- Plate that carries a mower's cutter motor up and down two columns.
- Datum: blade axis; y rearward.
- Motor on top: spigot 50 mm, four M6 screws on a 92 mm circle, at 45 degrees.
- Guard tube, 70 mm outside, welded beneath, round the blade axis.
- Columns: 16 mm, at x ±70, y 68. Their flanged bushings stand on the plate, each with four M4 screws on a 38 mm circle, at 45 degrees. Column spacing varies slightly after welding.
- Lift screw: M12 at x 0, y 68; its nut has M5 screws at x ±16.
- Height pointer: M6 rod at x 41, y 53.5.
- Room: a battery box from y 96, cables from x ±108.
- Loads: 80 N of weight at the blade axis; when the blade strikes, about 1600 N sideways on its shaft, 75 mm beneath the plate, by the time its drive pins shear at 70 N m (70 / 0.2 = 350 N at the tip, times 4.5 for the blade's own inertia).
- 300 a year.

Motor, bushings and lift nut all stand on one level, so the carriage is a flat plate: 8 mm S355, laser cut, with the small holes drilled and tapped in a jig.

The loads don't set the thickness. The weight gives 80 × 0.068 = 5.4 N m of bending. The blade's shaft turns in bearings, so a strike reaches the plate as a side force: 1600 × 0.079 = 126 N m of bending, or 88 MPa over the 135 mm left between the holes, where S355 yields at 355. Pushed sideways, each bushing takes half the force, 800 N, and at right angles to it 1600 × 0.068 / 0.14 = 777 N, together 1.1 kN. The strike also tips them, from 118 mm below their middle: 1600 × 0.118 / 2 = 94 N m on each, where the mower's ball bushings bear about 20. The plate holds, but the balls dent their tracks. Plain bronze bushings with the same flange, 70 mm long, must take their place: 6 × 94 000 / (16 × 70²) = 7 MPa at their ends and 1 more from the side force, which bronze bears easily. The threads set the thickness: 8 mm is two diameters for the M4 screws, so bushings, nut and pointer need no nuts beneath.

The column holes are 18 mm for 16 mm columns. The bushings find their own places on the columns and are screwed down last, so the plate needs no exact spacing and the slide doesn't bind.

The outline is 194 mm wide at the bushings and tapers to 88 at the nose, where only the motor needs support. It ends at y 91, 5 mm short of the battery box. The 50.4 mm hole centres the motor.

CAD program (CadQuery, mm):

```python
"""Carriage."""

import math
import cadquery as cq

CUTTER_SPIGOT = 50
CUTTER_PCD = 92
CARRIAGE_T, CARRIAGE_W, CARRIAGE_NOSE_W, CARRIAGE_FRONT = 8, 194, 88, -52
CARRIAGE_KNEE, CARRIAGE_REAR, CARRIAGE_R = 48, 91, 14
COLUMN_X, LIFT_Y, COLUMN_D = 70, 68, 16
COLUMN_PLAY = 2
BUSH_PCD = 38
LIFT_NUT_SCREW_X = 16
POINTER_AT = (41, 53.5)
CLEAR = {4: 4.5, 5: 5.5, 6: 6.6, 8: 9, 10: 10.5, 12: 13, 16: 16.3}  # clearance holes
SIDES = (-1, 1)


def sin(angle):
    return math.sin(math.radians(angle))


def cos(angle):
    return math.cos(math.radians(angle))


COLUMNS = [(s * COLUMN_X, LIFT_Y) for s in SIDES]
BUSH_SCREWS = [(s * COLUMN_X + BUSH_PCD / 2 * cos(a), LIFT_Y + BUSH_PCD / 2 * sin(a)) for s in SIDES for a in range(45, 360, 90)]
CUTTER_SCREWS = [(CUTTER_PCD / 2 * cos(a), CUTTER_PCD / 2 * sin(a)) for a in range(45, 360, 90)]
NUT_SCREWS = [(s * LIFT_NUT_SCREW_X, LIFT_Y) for s in SIDES]


def both_sides(corners):
    """The right half of an outline and its mirror image."""
    return [*corners, *((-x, y) for x, y in reversed(corners))]


carriage = (
    cq.Workplane("XY")
    .polyline(both_sides([(CARRIAGE_NOSE_W / 2, CARRIAGE_FRONT), (CARRIAGE_W / 2, CARRIAGE_KNEE), (CARRIAGE_W / 2, CARRIAGE_REAR)]))
    .close()
    .extrude(CARRIAGE_T)
    .edges("|Z")
    .fillet(CARRIAGE_R)
)
carriage = (
    carriage.faces(">Z")
    .workplane(origin=(0, 0, CARRIAGE_T))
    .pushPoints([(0, 0)])
    .hole(CUTTER_SPIGOT + 0.4)
    .pushPoints(CUTTER_SCREWS)
    .hole(CLEAR[6])
    .pushPoints(COLUMNS)
    .hole(COLUMN_D + COLUMN_PLAY)  # the bushings find their places on the columns, and are screwed down last
    .pushPoints([(0, LIFT_Y)])
    .hole(CLEAR[12])
    .pushPoints(BUSH_SCREWS)
    .hole(4)  # M4
    .pushPoints(NUT_SCREWS)
    .hole(5)  # M5
    .pushPoints([POINTER_AT])
    .hole(6)  # M6
)

result = carriage
```
